Mud falling off the upper run of a rubber track must be kept out of the track frame below, and this part closes that frame's top between two side walls 102 mm apart. Measured from the machine's middle and the floor, the walls' top edges run level at z 234 from x -402 to 405, then climb at 45 degrees to x 461, z 290; beyond them an idler disc, 186 mm across and 15 mm thick, turns midway between the walls at z 238. Its axle runs at x 549, moves out to x 564 as the track stretches, and can be drawn back to x 489 to fit a track. At the other end a sprocket's teeth reach to x -390. A carrier roller's bracket is fixed on top with four M6 screws, 76 mm apart along the machine and 64 across, centred on x 40, and brings at most the belt's top run, about 55 N at rest; we need 600 covers a year.

With only 55 N to carry, 3 mm S235 is ample and welds easily along both walls. It is laser cut flat and bent once, so that it lies flush with the level edges and then follows the 45 degree climb. The sheet is 102 mm wide, the full gap. It starts at x -380, 10 mm clear of the sprocket's teeth.

The drawn-back idler decides the end. With its axle at x 489 the disc reaches back to x 396, well into the cover. I cut a slot 22 mm wide from x 385 to the end, which leaves 3.5 mm each side of the disc and at least 8 mm ahead of it. What remains is a fork with two 40 mm prongs. It does not scrape the disc in work: with the axle at x 549 the disc's rim passes about 7 mm beyond the prongs' ends. The slot then stands open, 22 mm wide and about 75 mm long, and some mud will fall through it, so the cover as drawn does not yet keep the mud out. A strip of 3 mm S235 must be added, 40 mm wide and bent like the cover, which lies over the slot from x 325 to the prongs' ends and laps 9 mm onto each prong. Two M6 x 12 screws hold it, in weld nuts under two more 8 mm holes midway between the walls, at x 340 and 370. It comes off before the idler is drawn back, and goes on again once the track is tight.

Nobody can reach under the cover once the wheels are in, so the bracket's screws need captive nuts. Four 8 mm holes on the 76 x 64 mm pattern centre M6 weld nuts on the underside.

The part in build123d (millimetres):

```python
"""Frame cover. Closes the top of a track frame; the slot at its end (SCRAPER_W, SCRAPER_X) clears the drawn-back idler.

X is measured from the machine's middle; y = 0 is midway between the walls, and z = 0 is their level top edge, 234 above the floor.
"""

from build123d import *

NUT_HOLE = {5: 7, 6: 8, 8: 10.5, 10: 12.5}
WHEEL_COUNT = 5
WHEEL_PITCH = 216
FIRST_WHEEL_X = -392
WHEEL_X = [FIRST_WHEEL_X + k * WHEEL_PITCH for k in range(WHEEL_COUNT)]
ROLLER_X = WHEEL_X[2]
PLATE_GAP = 102
RAMP_X = 405
RAMP_H = 56
COVER_T, COVER_X, SCRAPER_W, SCRAPER_X = 3, -380, 22, 385
BRACKET_SCREW = 6
BRACKET_GRID = (76, 64)


def grid(centre, dx, dy=0):
    """The two or four points of a screw pattern."""
    return [(centre[0] + a * dx / 2, centre[1] + b * dy / 2) for a in (-1, 1) for b in ((-1, 1) if dy else (0,))]


def corner(sketch, point):
    return sketch.vertices().sort_by_distance((*point, 0))[0]


def bent_section(line, t):
    """The section of a sheet that lies to the left of the line, bent with an inside radius of one thickness."""
    ways = [(Vector(b) - Vector(a)).normalized() for a, b in zip(line, line[1:])]
    lefts = [Vector(-w.Y, w.X) for w in ways]
    mitres = [lefts[0], *((a + b) / (1 + a.dot(b)) for a, b in zip(lefts, lefts[1:])), lefts[-1]]
    back = [(x + t * m.X, y + t * m.Y) for (x, y), m in zip(line, mitres)]
    with BuildSketch() as section:
        Polygon(*line, *reversed(back), align=None)
        for k in range(1, len(line) - 1):
            inside, outside = (back[k], line[k]) if ways[k - 1].cross(ways[k]).Z > 0 else (line[k], back[k])
            fillet(corner(section, inside), t)
            fillet(corner(section, outside), 2 * t)
    return section.sketch


COVER_LINE = [(RAMP_X + RAMP_H - COVER_T, RAMP_H - COVER_T), (RAMP_X, 0), (COVER_X, 0)]

with BuildPart() as cover:
    with BuildSketch(Plane.XZ):
        add(bent_section(COVER_LINE, COVER_T))
    extrude(amount=PLATE_GAP / 2, both=True)
    with BuildSketch():
        with Locations((SCRAPER_X + RAMP_H, 0)):
            SlotOverall(2 * RAMP_H, SCRAPER_W)
        with Locations((SCRAPER_X + 2 * RAMP_H, 0)):
            Rectangle(2 * RAMP_H, SCRAPER_W)
    extrude(amount=2 * RAMP_H, both=True, mode=Mode.SUBTRACT)
    with Locations(*grid((ROLLER_X, 0), *BRACKET_GRID)):
        Hole(NUT_HOLE[BRACKET_SCREW] / 2)

result = cover.part
```
